A folding rider's platform at the back of a robot must be proved stowed before the machine may empty itself. An inductive switch looks at the platform's steel, and this piece holds the switch.

Positions are from the mid-plane (x, left positive), the rear axle (y, rearward) and the ground (z).

- Support: a fixed round steel bar, 25 mm in diameter, lying along x with its axis at y = 195, z = 215.
- Switch: threaded M12 x 1, 45 mm long, pointing rearward on the line x = -160, z = 248. Its face comes to y = 206.7. The stowed platform's steel is at y = 207.5, a gap of 0.8 mm, which the play of the platform's catch can open to 2 mm.
- It is clamped between two nuts, 17 mm across flats and 4 mm thick, which also set its gap.
- The switch sees steel only within 2.5 mm, so the holder must not bend when knocked by a boot or a hose.
- 1,000 a year.

The gap is set to a fraction of a millimetre, so I want a stiff, short holder and no bracket of several pieces. A flat tab of 6 mm S235, laser-cut, stands against the front of the bar and is welded to it.

It touches the bar along a line at z = 215, and I start the plate at z = 208 so that there is steel on both sides of that line for the weld. The switch stands only 33 mm above that line.

The hole is 12.5 mm, half a millimetre over the thread. The tab is 30 mm wide, so the nuts, about 20 mm over their corners, seat fully. The rear nut passes some 10 mm above the bar. The two top corners are rounded to 8 mm, since people reach in here.

CAD program (build123d, mm):

```python
"""Switch tab. On the stop bar; it holds the switch that sees the stowed platform.
x and z are the robot's; y = 0 is the face that meets the bar, 182.5 behind the rear axle."""

import math
from build123d import *

CROSS_T = 6
SWITCH_D = 12
STOW_SWITCH_AT = (-160, 248)


def cross_plane(y):
    """Sketch in (x, z); the normal is -y."""
    return Plane.XZ.offset(-y)


def rounded_path(corners, closed=True):
    """Lines and tangent arcs through (point, radius) corners."""
    turns = []
    for k, (p, r) in enumerate(corners):
        if not r or not closed and k in (0, len(corners) - 1):
            turns.append((p, None, p))
            continue
        back, on = (corners[k - 1][0] - p).normalized(), (corners[(k + 1) % len(corners)][0] - p).normalized()
        half = math.radians(back.get_angle(on)) / 2
        turns.append((p + back * (r / math.tan(half)), p + (back + on).normalized() * (r / math.sin(half) - r), p + on * (r / math.tan(half))))
    edges = []
    for k, (a, middle, b) in enumerate(turns):
        if middle is not None:
            edges.append(Edge.make_three_point_arc(a, middle, b))
        if (closed or k < len(turns) - 1) and (turns[(k + 1) % len(turns)][0] - b).length > 1e-6:
            edges.append(Edge.make_line(b, turns[(k + 1) % len(turns)][0]))
    return Wire(edges)


def turning(corners):
    """1 if the corners run anticlockwise, else -1."""
    return math.copysign(1, sum(a[0] * b[1] - a[1] * b[0] for a, b in zip(corners, [*corners[1:], corners[0]])))


def outline(corners):
    """A face through corners (u, v) or (u, v, radius)."""
    return Face(rounded_path([(Vector(*p[:2]), p[2] if len(p) > 2 else 0) for p in corners[::int(turning(corners))]]))


def circles(spots, d):
    """Round holes as faces, to be subtracted from a sketch."""
    return [Face(Wire.make_circle(d / 2, Plane((*p[:2], 0)))) for p in spots]


def flat_piece(corners, t, *holes, plane=Plane.XY):
    """A plate with its holes (faces), from the plane along its normal."""
    with BuildPart() as plate:
        with BuildSketch(plane):
            add(outline(corners))
            for group in holes:
                add(group, mode=Mode.SUBTRACT)
        extrude(amount=t)
    return plate.part


x, z = STOW_SWITCH_AT

result = flat_piece([(x - 15, z - 40), (x + 15, z - 40), (x + 15, z + 15, 8), (x - 15, z + 15, 8)], CROSS_T, circles([STOW_SWITCH_AT], SWITCH_D + 0.5), plane=cross_plane(0))
```
